A camera mast rises 33 mm beside this cover, which also holds the mast's upper guides. Datum: deck surface z = 0, mast's rear face y = 0, centre x = 0.
- Stands on four M3 pillars, 48 mm tall, at x = ±15.5, y = 12 and 26.
- Upper guide bushes, 5 mm, pressed in at x = ±13, y = 4.7, within 0.05 mm. Bush faces also stop the lift, at up to 45 N.
- A carriage 34 mm wide moves inside and joins the mast through the front.
- A motor inside reaches y = 29.5; a computer stands behind y = 35.
- A switch board mounts inside the back with M2 screws at (x, z) = (7, 25.5) and (-7, 42.5). Its lead enters at (7, 17) through a rubber grommet, and ends in a plug that needs a 12 x 6 mm slot to pass the grommet.
- A 10 N push on the raised camera loads the bushes with 39 N.
- 1,000 a year.

The guides need metal that bears directly on the pillars, and the mast needs an open front. A folded box with top, two sides and back gives both. I cut it from 2 mm 5052-H32, fold it, and anodise it.

The top rests on the pillars, so its upper face is at 50 mm and screws clamp metal to metal. The walls end 0.6 mm above the deck and carry none of the lift's load. The front edge stands 0.7 mm behind the moving mast.

The back's outer face is at y = 33, which leaves 1.5 mm to the motor and 2 mm to the computer. The sides are 40.4 mm apart inside, 3.2 mm clear of the carriage each way.

Bush holes are reamed in a jig after folding, because bending would spoil their 0.05 mm. The pillar holes start only 1 mm from the side bends, which would pull them out of shape, so they are drilled in the same jig. The back has two M2 threads for the switch board and the slot for its lead. The back and sides meet with a 0.4 mm seam, and reliefs at the upper corners let the folds form.

CAD program (CadQuery, mm):

```python
"""Lift housing. Top, two sides and a back from one blank, open toward the column. It stands on four pillars; the top holds the upper bushes, the back the limit board."""

import math

import cadquery as cq

SHEET = 2
BEND_R = 2
FOLD = SHEET + BEND_R
CLEAR = {2: 2.2, 2.5: 2.7, 3: 3.4, 4: 4.5}  # clearance holes
BAR_LEAD_SLOT = (12, 6)
HOOD_X, HOOD_FRONT, HOOD_REAR, HOOD_RIM, HOOD_TOP, HOOD_SEAM = 22.2, 0.7, 33, 0.6, 50, 0.4
LIFT_PILLARS = [(x, y) for x in (-15.5, 15.5) for y in (12, 26)]
RODS = [(-13, 4.7), (13, 4.7)]
BUSH_D = 5
SWITCH_X = 7
LIMIT_HOLES, LIMIT_LEAD_Z = [(SWITCH_X, 25.5), (-7, 42.5)], 17


def bend(plane, centre, length):
    """A square bend about centre, from the plane's x direction to its y direction, extruded along its normal."""
    outer, inner = FOLD * math.sqrt(0.5), BEND_R * math.sqrt(0.5)
    return (
        cq.Workplane(plane, origin=centre)
        .moveTo(FOLD, 0)
        .threePointArc((outer, outer), (0, FOLD))
        .lineTo(0, BEND_R)
        .threePointArc((inner, inner), (BEND_R, 0))
        .close()
        .extrude(length)
    )


flat_x, flat_rear, wall_top = HOOD_X - FOLD, HOOD_REAR - FOLD, HOOD_TOP - FOLD
back_x, relief = HOOD_X - SHEET - HOOD_SEAM, wall_top - 1

top = (
    cq.Workplane("XY", origin=(0, 0, HOOD_TOP))
    .polyline([(0, HOOD_FRONT), (flat_x, HOOD_FRONT), (flat_x, flat_rear - SHEET), (flat_x - SHEET, flat_rear), (0, flat_rear)])
    .close()
    .extrude(-SHEET)
)
side_bend = bend("ZX", (flat_x, HOOD_FRONT, wall_top), flat_rear - SHEET - HOOD_FRONT)
back_bend = bend("YZ", (0, flat_rear, wall_top), flat_x - SHEET)
side = (
    cq.Workplane("YZ", origin=(HOOD_X, 0, 0))
    .polyline([(HOOD_FRONT, wall_top), (HOOD_FRONT, HOOD_RIM), (HOOD_REAR, HOOD_RIM), (HOOD_REAR, relief), (flat_rear - SHEET, relief), (flat_rear - SHEET, wall_top)])
    .close()
    .extrude(-SHEET)
    .edges("|X").edges(">Y").edges(">Z").fillet(2)
    .edges("|X").edges("<Z").fillet(1)
)
back = (
    cq.Workplane("XZ", origin=(0, HOOD_REAR, 0))
    .polyline([(0, wall_top), (0, HOOD_RIM), (back_x, HOOD_RIM), (back_x, relief), (flat_x - SHEET, relief), (flat_x - SHEET, wall_top)])
    .close()
    .extrude(SHEET)
    .edges("|Y").edges(">X").fillet(1)
)
half = top.union(side_bend).union(back_bend).union(side).union(back)
hood = half.union(half.mirror("YZ"))

top_holes = (
    cq.Workplane("XY", origin=(0, 0, HOOD_TOP))
    .pushPoints(RODS)
    .circle(BUSH_D / 2)
    .pushPoints(LIFT_PILLARS)
    .circle(CLEAR[3] / 2)
    .extrude(-SHEET)
)
back_holes = (
    cq.Workplane("XZ", origin=(0, HOOD_REAR, 0))
    .pushPoints(LIMIT_HOLES)
    .circle(2 / 2)
    .pushPoints([(SWITCH_X, LIMIT_LEAD_Z)])
    .slot2D(*BAR_LEAD_SLOT)
    .extrude(SHEET)
)

result = hood.cut(top_holes).cut(back_holes)
```
